Design the front of an outdoor display unit. Datum: the centre of the tray's rim, z toward the user.

- Tray: 176 x 88 mm, 7 mm corners; a foam seal with adhesive on both faces fills z = 0 to 1. M2 screws at (±82.5, ±38.5), each on a nylon washer 5 mm across and 0.3 mm thick, enter posts that end at z = 5.
- Board: z = 2 to 3.6, hangs from this part at x = -66, -28 and 11, y = 36 and -35.5. Behind the keys it rests on four props of the tray, at (61, 18), (61, -16), (33, 10) and (33, -8), which end at z = 2.
- Touch screen: 77 x 64 x 4.5 mm, centred at (-35, 1), glued to this part; 73 x 55 mm visible.
- Keypad mat on the board: 6 mm high, pressed to 5.4. From it rise keys of 9.4 x 5.8 mm, 3.3 mm high. Columns x = 26, 40, 54, 68; rows y = 31, 22.5, 14, 5.5, -3. More at (54, -11.5), (68, -11.5), (68, -20), (54, -28.5), (68, -28.5), and a 20 mm round key at (33, -24).

Sun, rain, IP65. 2,000 a year.

Twenty-six key openings, a screen window and ten bosses in one shell mean an injection moulding. ASA stands sunlight without paint.

The mat, pressed to 5.4 mm on the board, puts the inner face at z = 9. The screen is glued behind the same face, all round its window to keep rain out, and stays 0.9 mm clear of the board. A 2 mm wall brings the front to z = 11 and leaves the keys 1.3 mm proud.

Key openings are 0.3 mm larger all round, which leaves bars of 2.1 mm between rows. Round the screen a bevel 4 mm wide and 1.4 mm deep opens the edge.

Corner bosses end on the tray's posts at z = 5, so the screws can't crush the seal. Counterbores sink their heads and the washers, which keep rain out of the holes. Six longer bosses end at z = 3.6 and take the board on screws that form their own thread; behind the keys, where there are none, the tray's props press it against the mat. The sides are 2 mm thick with 2 degrees of draft.

The model, in build123d:

```python
"""Display bezel. The tray's rim, the brief's z = 0, is at z = 6 here."""

import math
from functools import cache
from build123d import *

def corners(x, y):
    return [(x, y), (-x, y), (-x, -y), (x, -y)]


def tan(angle):
    return math.tan(math.radians(angle))


CENTRE = [(0, 0)]
THIN = 2  # wall
DRAFT = 1
CORE_DRAFT = 2
CLEAR = {2: 2.4, 2.5: 2.9, 3: 3.4, 4: 4.5}
PILOT = {2.2: 1.75, 2.9: 2.3}  # holes in plastic for screws that form their own thread
COUNTERBORE = 5.3
BOARD = 1.6
DISPLAY_HALF = (88, 44)
DISPLAY_SPLIT = 7
DISPLAY_FACE = 17
DISPLAY_ROUND = 7
DISPLAY_SCREWS = corners(82.5, 38.5)
SCREEN = (-35, 1)
SCREEN_HALF = (36.5, 27.5)
KEY_X, KEY_Y, KEY = (26, 40, 54, 68), (31, 22.5, 14, 5.5, -3, -11.5, -20, -28.5), (9.4, 5.8)
KEYS = [(x, y) for y in KEY_Y[:5] for x in KEY_X] + [(x, KEY_Y[5]) for x in KEY_X[2:]] + [(KEY_X[3], KEY_Y[6])] + [(x, KEY_Y[7]) for x in KEY_X[2:]]
CURSOR, CURSOR_D = (33, -24), 20
SCREEN_BEVEL, SENSOR_DIP = (4, 1.4), (-10, 4.6, 0.6)  # width and depth of the slope round the screen; place, width and depth of the dip over the cursor key
BEZEL_SEAT = DISPLAY_FACE - THIN - 0.3
DISPLAY_BOARD_Z = 8
DISPLAY_BOARD_SCREWS = [(x, y) for x in (-66, -28, 11) for y in (36, -35.5)]


def outline(*points):
    """A polygon; a third number rounds that corner."""
    with BuildSketch() as shape:
        Polygon(*[p[:2] for p in points], align=None)
        for x, y, radius in (p for p in points if len(p) > 2):
            fillet(shape.vertices().sort_by_distance((x, y, 0))[0], radius)
    return shape.sketch


def panel(x0, x1, y0, y1, radius=0):
    return outline(*[(x, y, radius) if radius > 0 else (x, y) for x, y in ((x0, y0), (x1, y0), (x1, y1), (x0, y1))])


def disc(d, spots=CENTRE):
    with BuildSketch() as shape:
        with Locations(*spots):
            Circle(d / 2)
    return shape.sketch


def slot(a, b, width):
    with BuildSketch() as shape:
        SlotCenterPoint((Vector(a) + Vector(b)) / 2, b, width)
    return shape.sketch


def pad(sketch, z0, z1, taper=0, plane=Plane.XY, mode=Mode.ADD):
    """Extrudes a sketch from z0 to z1 above a plane; with a taper it narrows toward z1."""
    foot = Plane(plane.offset(z0).origin, z_dir=plane.z_dir * math.copysign(1, z1 - z0))
    solids = []
    for face in sketch.faces():
        with BuildPart() as prism:
            extrude(plane.offset(z0) * face, amount=abs(z1 - z0), dir=foot.z_dir)
            if taper:
                draft(prism.faces().filter_by(lambda f: abs(f.normal_at().dot(foot.z_dir)) < 0.5), foot, taper)
        solids += prism.solids()
    add(solids, mode=mode)


def pocket(sketch, z0, z1, taper=0, plane=Plane.XY):
    pad(sketch, z0, z1, taper, plane, Mode.SUBTRACT)


def spin(points, spots=CENTRE, plane=Plane.XY, mode=Mode.ADD):
    """Revolves a profile of (radius, z) about the plane's normal at each spot."""
    with BuildPart() as one:
        revolve(Plane.XZ * outline(*points), Axis.Z)
    add([plane.location * Pos(*spot) * one.part.solid() for spot in spots], mode=mode)


def posts(spots, d, root, tip, taper=DRAFT, plane=Plane.XY, mode=Mode.ADD):
    """Round bosses or core pins, d across at the tip."""
    spin([(0, root), (d / 2 + abs(tip - root) * tan(taper), root), (d / 2, tip), (0, tip)], spots, plane, mode)


def pins(spots, d, root, tip, taper=0, plane=Plane.XY):
    posts(spots, d, root, tip, taper, plane, Mode.SUBTRACT)


def edges_at(part, axis, level):
    return part.edges().filter_by(lambda e: all(abs((e @ t).dot(axis.direction) - level) < 1e-3 for t in (0, 0.5, 1)))


def display_outline(inset=0):
    return panel(-DISPLAY_HALF[0] + inset, DISPLAY_HALF[0] - inset, -DISPLAY_HALF[1] + inset, DISPLAY_HALF[1] - inset, DISPLAY_ROUND - inset)


def key_outlines(grow):
    with BuildSketch() as shape:
        with Locations(*KEYS):
            RectangleRounded(KEY[0] + 2 * grow, KEY[1] + 2 * grow, 1.5 + grow)
        add(disc(CURSOR_D + 2 * grow, [CURSOR]))
    return shape.sketch


def screen_outline(half_x, half_y, radius=0):
    return panel(SCREEN[0] - half_x, SCREEN[0] + half_x, SCREEN[1] - half_y, SCREEN[1] + half_y, radius)


@cache
def bezel_form(inset=0):
    with BuildPart() as form:
        pad(display_outline(inset), DISPLAY_SPLIT, DISPLAY_FACE - inset, CORE_DRAFT)
        fillet(edges_at(form, Axis.Z, DISPLAY_FACE - inset), 2.5 - inset)
    return form.part


inside = DISPLAY_FACE - THIN
with BuildPart() as bezel:
    add(bezel_form())
    add(bezel_form(THIN), mode=Mode.SUBTRACT)
    posts(DISPLAY_SCREWS, 7.8, inside + 0.5, DISPLAY_SPLIT + 4)
    posts(DISPLAY_BOARD_SCREWS, 4.6, inside, DISPLAY_BOARD_Z + BOARD)
    pins(DISPLAY_BOARD_SCREWS, PILOT[2.2], DISPLAY_BOARD_Z + BOARD, inside)
    pins(DISPLAY_SCREWS, COUNTERBORE, DISPLAY_FACE, BEZEL_SEAT, DRAFT)
    pins(DISPLAY_SCREWS, CLEAR[2], DISPLAY_SPLIT + 4, inside)
    width, depth = SCREEN_BEVEL
    loft([Pos(0, 0, z) * screen_outline(SCREEN_HALF[0] + out, SCREEN_HALF[1] + out, 1.3 + out / 2) for z, out in ((DISPLAY_FACE, width), (DISPLAY_FACE - depth, 0))], mode=Mode.SUBTRACT)
    pocket(screen_outline(*SCREEN_HALF, 1.3), DISPLAY_FACE, inside)
    y, width, depth = SENSOR_DIP
    pocket(slot((KEY_X[0] - 2, y), (KEY_X[1] + 2, y), width), DISPLAY_FACE, DISPLAY_FACE - depth, 20)
    pocket(key_outlines(0.3), DISPLAY_FACE, inside)

result = bezel.part
```
